Please design the middle body of a servomotor, 2,000 a year. Distances run from its front end, and angles from the horizontal.

It joins two end shields 233 mm apart. Each has a 129.92 mm spigot, 7 mm long, with a 126 x 2 O-ring. Each is held by four M6 screws reaching 14.5 mm in: front on a 151 mm circle, rear on 146 mm, at 56° and every 90°. A 3 mm dowel enters each end 6 mm deep, on a 137 mm circle at 225°.

Inside, a steel stator 130.2 mm across and 160 mm long must stop at 43 mm. It may not slip at 148 N m with 80 K of warming, and its heat must get out.

Outside, stay within the 142 mm square flange. Keep clear the 16 mm heads of four M10 screws on a 165 mm circle at 45°. An air shroud needs four M4 threads in upward faces 47.5 mm above the axis, 62 mm to either side, at 151 and 166 mm, and two of its screws press on flat sides 69 mm out.

The section is the same all along, so I extrude it in 6063-T6, saw it to 233 mm and bore it from both ends.

It is a cross, 138 mm over the flats with 95 mm arms, round a 144 mm barrel. The arms hold the M6 threads. The recessed corners leave 2.5 mm beside the M10 heads, and their upward faces take the shroud's screws.

The bore is 130 H7, so the stator goes into a warmed housing with up to 0.2 mm of interference. The wall is 4 mm on the flats. Cold, an even wall would have a hoop stress of at most 70,000 × 0.2 / 130 = 108 N/mm². This wall is 4 to 19 mm thick, carries nearly the same tension all round and stretches like an even one of about 7 mm, so the flats can reach 108 × 7 / 4 = 189 N/mm². That is above the 170 N/mm² proof stress of 6063-T6, and the flats may stretch slightly for good. The grip is then still that of 0.2 × 170 / 189 = 0.18 mm, more than the 0.16 mm with which the largest bore starts. After 80 K of warming about 0.04 mm remains in the largest bore, which still holds some 560 N m at a friction of 0.1, even if the wall is counted as 4 mm all round.

In front of the stator the bore narrows to 128.6 mm, which gives a 0.7 mm shoulder to stop it. Both mouths have 0.6 mm chamfers to lead the O-rings in. The M6 threads are 18 mm deep.

CAD program (build123d, mm):

```python
"""Housing. Its front end lies on z = 0 and y is up.

SHIELD_Z, STACK_Z and TAB_SCREW_Z are measured from the flange's front face, FLANGE_T in front of the housing.
"""

import math
from build123d import *

FLANGE_T = 12
SHIELD_Z = 245  # joint of housing and rear shield
STACK_Z = 55
TIE_CIRCLE, TIE_ANGLE = 151, 56
TIE_D = 6
SPIGOT_BORE = 130
SPIGOT_H = 7
SPIGOT_ROOM = SPIGOT_H + 0.5
LEAD_IN = 0.6
DOWEL_D = 3
DOWEL_CIRCLE = 137
DOWEL_ANGLE = 225
DOWEL_IN = 6
DOWEL_FIT = 0.03
HOUSING_W, HOUSING_ARM, HOUSING_R, HOUSING_BARREL, HOUSING_BLEND = 138, 95, 3, 144, 2
HOUSING_L = SHIELD_Z - FLANGE_T
HOUSING_LAND = 128.6  # bore in front of the stack
TIE_THREAD, TAB_THREAD = 18, 10  # tapped depths
REAR_TIE_CIRCLE = 146
TAB_SCREW_X = 62
TAB_SCREW_Z = (163, 178)


def polar(radius, angle):
    return radius * math.cos(math.radians(angle)), radius * math.sin(math.radians(angle))


def four(circle, angle):
    return [polar(circle / 2, angle + 90 * k) for k in range(4)]


FRONT_TIES = four(TIE_CIRCLE, TIE_ANGLE)
REAR_TIES = four(REAR_TIE_CIRCLE, TIE_ANGLE)
DOWEL_AT = polar(DOWEL_CIRCLE / 2, DOWEL_ANGLE)
TAB_SCREWS = [(side * TAB_SCREW_X, z) for side in (-1, 1) for z in TAB_SCREW_Z]


def outline(points, plane=Plane.XZ):
    """A polygon; a third number rounds that corner. On Plane.XZ it is half a section, as (radius, z)."""
    with BuildSketch(plane) as figure:
        Polygon(*[p[:2] for p in points], align=None)
        for p in points:
            if len(p) > 2:
                fillet(figure.vertices().sort_by_distance((p[0], p[1], 0))[0], p[2])
    return figure.sketch


def tapped(d, length, core, depth):
    """A blind tapped hole, from the origin toward -z."""
    with BuildPart() as hole:
        revolve(outline([(0, 0), (d / 2, 0), (d / 2, -length), (core / 2, -length), (core / 2, -depth), (0, -depth - 0.3 * core)]), Axis.Z)
    return hole.part


def plain_hole(d, depth):
    """A blind dowel hole, from the origin toward -z."""
    with BuildPart() as hole:
        revolve(outline([(0, 0), (d / 2, 0), (d / 2, -depth), (0, -depth - 0.3 * d)]), Axis.Z)
    return hole.part


def housing_outline():
    with BuildSketch() as cross:
        Circle(HOUSING_BARREL / 2)
        Rectangle(HOUSING_W - 10, HOUSING_W - 10, mode=Mode.INTERSECT)
        RectangleRounded(HOUSING_W, HOUSING_ARM, HOUSING_R)
        RectangleRounded(HOUSING_ARM, HOUSING_W, HOUSING_R)
        fillet(cross.vertices().sort_by_distance((0, 0, 0))[:8], HOUSING_BLEND)
    return cross.sketch


bore, land, shoulder = SPIGOT_BORE / 2, HOUSING_LAND / 2, STACK_Z - FLANGE_T
with BuildPart() as housing:
    extrude(housing_outline(), HOUSING_L)
    revolve(outline([(0, 0), (bore + LEAD_IN, 0), (bore, LEAD_IN), (bore, SPIGOT_ROOM), (land, SPIGOT_ROOM), (land, shoulder), (bore, shoulder),
                     (bore, HOUSING_L - LEAD_IN), (bore + LEAD_IN, HOUSING_L), (0, HOUSING_L)]), Axis.Z, mode=Mode.SUBTRACT)
    with Locations(*[Location((*spot, 0), (180, 0, 0)) for spot in FRONT_TIES], *[(*spot, HOUSING_L) for spot in REAR_TIES]):
        add(tapped(TIE_D, TIE_THREAD, 5, TIE_THREAD + 3), mode=Mode.SUBTRACT)
    with Locations(Location((*DOWEL_AT, 0), (180, 0, 0)), (*DOWEL_AT, HOUSING_L)):
        add(plain_hole(DOWEL_D - DOWEL_FIT, DOWEL_IN + 1), mode=Mode.SUBTRACT)
    with Locations(*[Location((x, HOUSING_ARM / 2, z - FLANGE_T), (-90, 0, 0)) for x, z in TAB_SCREWS]):
        add(tapped(4, TAB_THREAD, 3.3, TAB_THREAD + 2.5), mode=Mode.SUBTRACT)

result = housing.part
```
